The operator sets a milling head's cutting depth to 0.1 mm by handwheel. One turn moves the spindle 4 mm. We need the dial that shows the movement, and it must be possible to set it to zero at any position of the wheel.

It sits on the wheel's 17 mm shaft, between a fixed flange and the wheel's hub. From the flange's front face:
- The flange is 104 mm across, with an index line at the top of its rim.
- A fixed neck, 34 mm across, stands 16 mm out round the shaft.
- The wheel's hub, 46 mm across, begins at 28 mm.

The dial also passes a hand's inward push on the wheel, up to 80 N, from the hub to the neck's end. Let the shaft have about 0.1 mm of end play there.

It is handled daily with oily gloves among iron chips, and must stay readable. Plan for 60 a year.

Eighty ticks divide the 4 mm of a turn into steps of 0.05 mm, half of what has to be set. On a rim 98 mm across they lie 3.8 mm apart, easy to tell from each other. They start at the edge next to the index line; every fifth is about 7.5 mm long, the others about 4 mm. Each is a round flute 0.2 mm deep, cut on the mill, so it can't wear off like print.

Without figures the sixteen long ticks look alike, and nothing marks zero or tells how far the wheel has gone from it. So every twentieth tick has its figure, 0 to 3 for the whole millimetres, in the order in which they pass the index line as the wheel turns clockwise and the cut deepens. Engraved 4 mm high and 0.2 mm deep, they fit on the 6 mm of rim beyond the long ticks. Their tops point to the flange, so the one at the index line stands upright for the operator.

The dial is hollow at the back. A 35 mm bore clears the fixed neck, and its shoulder lies 16.1 mm from the flange, which gives the 0.1 mm of end play. The rim itself starts 0.5 mm off the flange, so it doesn't rub.

In front, a 56 mm hub reaches to the wheel. An M5 set screw through its side grips the shaft; slackened, it lets the dial turn to zero.

Free-cutting steel suits all this turning and fine engraving, and chrome keeps it from rusting.

The part in CadQuery (millimetres):

```python
"""Dial. Eighty ticks of 0.05, with a figure at each millimetre; a set screw lets it be zeroed."""

from math import cos, radians, sin
import cadquery as cq


def polar(radius, angle, centre=(0, 0)):
    return centre[0] + radius * cos(radians(angle)), centre[1] + radius * sin(radians(angle))


def bolt_circle(diameter, count, start=0, centre=(0, 0)):
    return [polar(diameter / 2, start + 360 * k / count, centre) for k in range(count)]


RUNNING = 0.05  # added to the bore, so that the dial turns on the shaft
FRONT = -130
FEED_BOX_DEPTH = 40
FEED_FACE = FRONT - FEED_BOX_DEPTH
WHEEL_Y = -208
FLANGE_THICK = 10
DIAL_D, DIAL_RIM, DIAL_HUB, DIAL_TICKS, DIAL_TICK = 98, 16, 56, 80, (1.5, 0.2)  # a tick is a round flute: cutter, depth
TICK_LENGTHS = [5.5 if k % 5 else 9 for k in range(DIAL_TICKS)]
FIGURE_Z, FIGURE_DEPTH = 12, 0.2  # the figures' middle, halfway between the long ticks and the rim's broken edge
# Outlines of 0 to 3, 4 high, as (to the right, up) from the middle; the second one of the 0 is its core
FIGURES = [
    [[(-1.3, -1.4), (-0.7, -2), (0.7, -2), (1.3, -1.4), (1.3, 1.4), (0.7, 2), (-0.7, 2), (-1.3, 1.4)],
     [(-0.7, -1.4), (0.7, -1.4), (0.7, 1.4), (-0.7, 1.4)]],
    [[(-0.3, -2), (0.3, -2), (0.3, 2), (-0.2, 2), (-1.2, 1.2), (-1.2, 0.5), (-0.3, 1.2)]],
    [[(-1.3, 2), (0.7, 2), (1.3, 1.4), (1.3, 0.4), (-0.4, -1.4), (1.3, -1.4),
      (1.3, -2), (-1.3, -2), (-1.3, -1.5), (0.7, 0.6), (0.7, 1.4), (-1.3, 1.4)]],
    [[(-1.3, 2), (0.7, 2), (1.3, 1.4), (1.3, 0.5), (0.8, 0), (1.3, -0.5), (1.3, -1.4), (0.7, -2), (-1.3, -2),
      (-1.3, -1.4), (0.7, -1.4), (0.7, -0.3), (-0.7, -0.3), (-0.7, 0.3), (0.7, 0.3), (0.7, 1.4), (-1.3, 1.4)]],
]
FLANGE_NECK = 26
FLANGE_NECK_D = 34
FEED_SHAFT_D = 17

DIAL_LENGTH = FEED_FACE - FLANGE_THICK - WHEEL_Y


def dial_blank():
    start, edge = 0.5, 1
    rim, hub = DIAL_D / 2, DIAL_HUB / 2
    neck, neck_end = (FLANGE_NECK_D + 1) / 2, FLANGE_NECK - FLANGE_THICK + 0.1
    shaft = (FEED_SHAFT_D + RUNNING) / 2
    # Half section; outer corners are broken by edge
    return (
        cq.Workplane("XZ")
        .polyline([
            (neck + edge, start), (rim - edge, start),
            (rim, start + edge), (rim, DIAL_RIM - edge),
            (rim - edge, DIAL_RIM), (hub, DIAL_RIM),
            (hub, DIAL_LENGTH - edge), (hub - edge, DIAL_LENGTH),
            (shaft + edge, DIAL_LENGTH), (shaft, DIAL_LENGTH - edge),
            (shaft, neck_end + edge), (shaft + edge, neck_end),
            (neck, neck_end), (neck, start + edge),
        ])
        .close()
        .revolve(360, (0, 0), (0, 1))
    )


def dial_ticks():
    cutter, depth = DIAL_TICK
    return bolt_circle(DIAL_D + cutter - 2 * depth, DIAL_TICKS, 90)


dial = dial_blank()
for length in sorted(set(TICK_LENGTHS)):
    places = [place for place, tick in zip(dial_ticks(), TICK_LENGTHS) if tick == length]
    dial = dial.cut(cq.Workplane("XY").pushPoints(places).circle(DIAL_TICK[0] / 2).extrude(length))

# A figure at every twentieth tick, its top toward the flange; they follow each other counterclockwise,
# because the wheel turns clockwise to deepen the cut
for k, outlines in enumerate(FIGURES):
    angle = 90 + 360 * k / len(FIGURES)
    floor = cq.Plane((*polar(DIAL_D / 2 - FIGURE_DEPTH, angle), FIGURE_Z), (*polar(1, angle - 90), 0), (*polar(1, angle), 0))
    figure = cq.Workplane(floor)
    for outline in outlines:
        figure = figure.polyline(outline).close()
    dial = dial.cut(figure.extrude(1))

# Set screw, through the side of the hub into the bore
screw = cq.Workplane("XZ", origin=(0, 0, DIAL_LENGTH - 6)).circle(5 / 2).extrude(DIAL_HUB / 2 + 1)
dial = dial.cut(screw)

result = dial
```
